The part wanted is the soft seal of a small butterfly valve for milk, drinks and pharmaceuticals. Zero is the disc's centre.

Two steel halves close on it metal to metal. Together they leave a room 40 mm across and 18 mm wide along a 29 mm pipe. Each side wall has a round groove on a 35.5 mm circle, 1.5 mm in radius, its floor 10.5 mm from the middle. The disc has a spherical rim of 30 mm and turns a quarter. Its 12.9 mm stems pass out through the seal on both sides. Round each stem the disc has a flat shoulder at 13 mm, and a bush 16 mm across ends at 20 mm.

It must hold 10 bar across the disc and along the stems, with no more than 20 N m needed to turn the disc. Cleaning is at up to 85 °C. Quantity 3,000 a year, plus spares.

Fats rule out EPDM, which swells, so this is silicone, compression moulded with two slides for the stem holes. Hot caustic will age it; it counts as a wearing part.

The halves set the squeeze, so the seat is moulded oversize. Rim, sides, lips and pads are squeezed by 12 to 15%, all round the stems too:

- **Rim:** a 28.6 mm bore and 40.2 mm back. Disc and halves together squeeze 5.8 mm of rubber by 0.8 mm.
- **Sides:** 10.2 mm from the middle, pressed to 9 mm.
- **Lips:** 2 mm wide, reaching 12 mm from the middle, in grooves that end at 10.5 mm. They also anchor the seat.
- **Stems:** 12 mm holes grip 12.9 mm stems. Flat pads start at 12 mm and are pressed between the disc's shoulders and the bushes, to do without packing. One pad is 16 mm wide across the pipe and 20.4 mm along it, the other the reverse; both are wide enough for the 16 mm bushes.

Rubber keeps its volume, so it needs somewhere to go. Between the pads, only a 6 mm band of the back is full size; beside it the back slopes away to the lips.

Two things are different at the stems:

- **Pad backs:** the seat's back is round, but the bushes end flat. With a plain round back, only 6.8 mm of rubber would stand in the 7 mm gap across the pipe, 7 mm from the stem's axis, and the pads wouldn't press all round. So each has a 14.8 mm round boss on its back, ending flat at 20.2 mm: 8.2 mm of rubber is pressed to 7 mm, or by 15%. Stem and squeeze spread the boss to just under 16 mm, so it stays within the 16 mm bore in which the halves hold the bush; a 16 mm boss would spread to over 17 mm and be nipped between the closing halves.
- **Beside the stems:** at full height, only 4.2 mm of rubber would lie between hole and side, and it would be pressed to 2.55 mm, or by 39%. That invites a lasting set and a stiff disc. So over the width of each hole the sides come down to 9 mm and the lips to 10.7 mm: 3 mm is pressed to 2.55 mm, and 4.7 mm to 4.05 mm, or by 14 to 15%.

CAD program (CadQuery, mm):

```python
"""Seat. As moulded, before it is squeezed; bore along z, stem holes along y."""

import cadquery as cq

LEAD_IN = 0.5
BEAD_R = 1.5
HUB_H = 13
RECESS_D, RECESS_H, LIP_CIRCLE = 40, 9, 35.5  # room of the seat and groove of its lip
SHOULDER = 13
SEAT_BORE, SEAT_HOLE, PAD_W = 28.6, 12, 16  # tight on the disc's rim and stems
PAD_SQUEEZE, SIDE_SQUEEZE, LIP_SQUEEZE, RIM_SQUEEZE = 1, 1.2, 1.5, 0.1  # 12 to 15% at pads, flanks, lips and the disc's rim
LIP_W, BACK_W = 2, 6  # beside its middle band the seat's back slopes away, as room for the squeezed rubber
BOSS_D, BOSS_SQUEEZE = 14.8, 0.2  # flat boss on each pad's back; stem and squeeze spread it to just under the bush's 16
STEM_LIP_SQUEEZE = 0.2  # over the holes the stems do the rest, and the sides are no higher than their room

side, back = RECESS_H + SIDE_SQUEEZE, RECESS_D / 2 + RIM_SQUEEZE
bore = SEAT_BORE / 2
lip_in, lip_out = (LIP_CIRCLE - LIP_W) / 2, (LIP_CIRCLE + LIP_W) / 2
lip_top = RECESS_H + BEAD_R + LIP_SQUEEZE

seat = (
    cq.Workplane("XZ")
    .moveTo(bore, 0)
    .lineTo(bore, side - LEAD_IN)
    .radiusArc((bore + LEAD_IN, side), LEAD_IN)
    .lineTo(lip_in, side)
    .lineTo(lip_in, lip_top - LIP_W / 2)  # lips
    .threePointArc((LIP_CIRCLE / 2, lip_top), (lip_out, lip_top - LIP_W / 2))
    .lineTo(lip_out, side)
    .lineTo(back, BACK_W / 2)
    .lineTo(back, 0)
    .mirrorX()
    .revolve(360, (0, 0, 0), (0, 1, 0))
)
for plane in ("XZ", "ZX"):  # pads between the disc's shoulders and the bushes, the second crosswise to the first
    pad = cq.Workplane(plane).workplane(offset=SHOULDER - PAD_SQUEEZE).rect(PAD_W, 2 * side).extrude(back)
    seat = seat.union(pad)
seat = seat.intersect(cq.Workplane("XY").circle(back).extrude(HUB_H, both=True))
for plane in ("XZ", "ZX"):  # bosses on the pads' backs, flat like the ends of the bushes
    boss = cq.Workplane(plane).workplane(offset=SHOULDER).circle(BOSS_D / 2).extrude(RECESS_D / 2 + BOSS_SQUEEZE - SHOULDER)
    seat = seat.union(boss)
low_lips = (
    cq.Workplane("XZ")
    .center(LIP_CIRCLE / 2, 0)
    .slot2D(2 * (RECESS_H + BEAD_R + STEM_LIP_SQUEEZE), LIP_W, 90)
    .revolve(360, (-LIP_CIRCLE / 2, 0, 0), (-LIP_CIRCLE / 2, 1, 0))
)
relief = cq.Workplane("XY").box(SEAT_HOLE, 2 * RECESS_D, 2 * HUB_H)
relief = relief.cut(cq.Workplane("XY").box(RECESS_D, 3 * RECESS_D, 2 * RECESS_H)).cut(low_lips)
seat = seat.cut(relief)  # lower sides and lips over the width of the stem holes
seat = seat.cut(cq.Workplane("XZ").circle(SEAT_HOLE / 2).extrude(RECESS_D, both=True))

result = seat
```
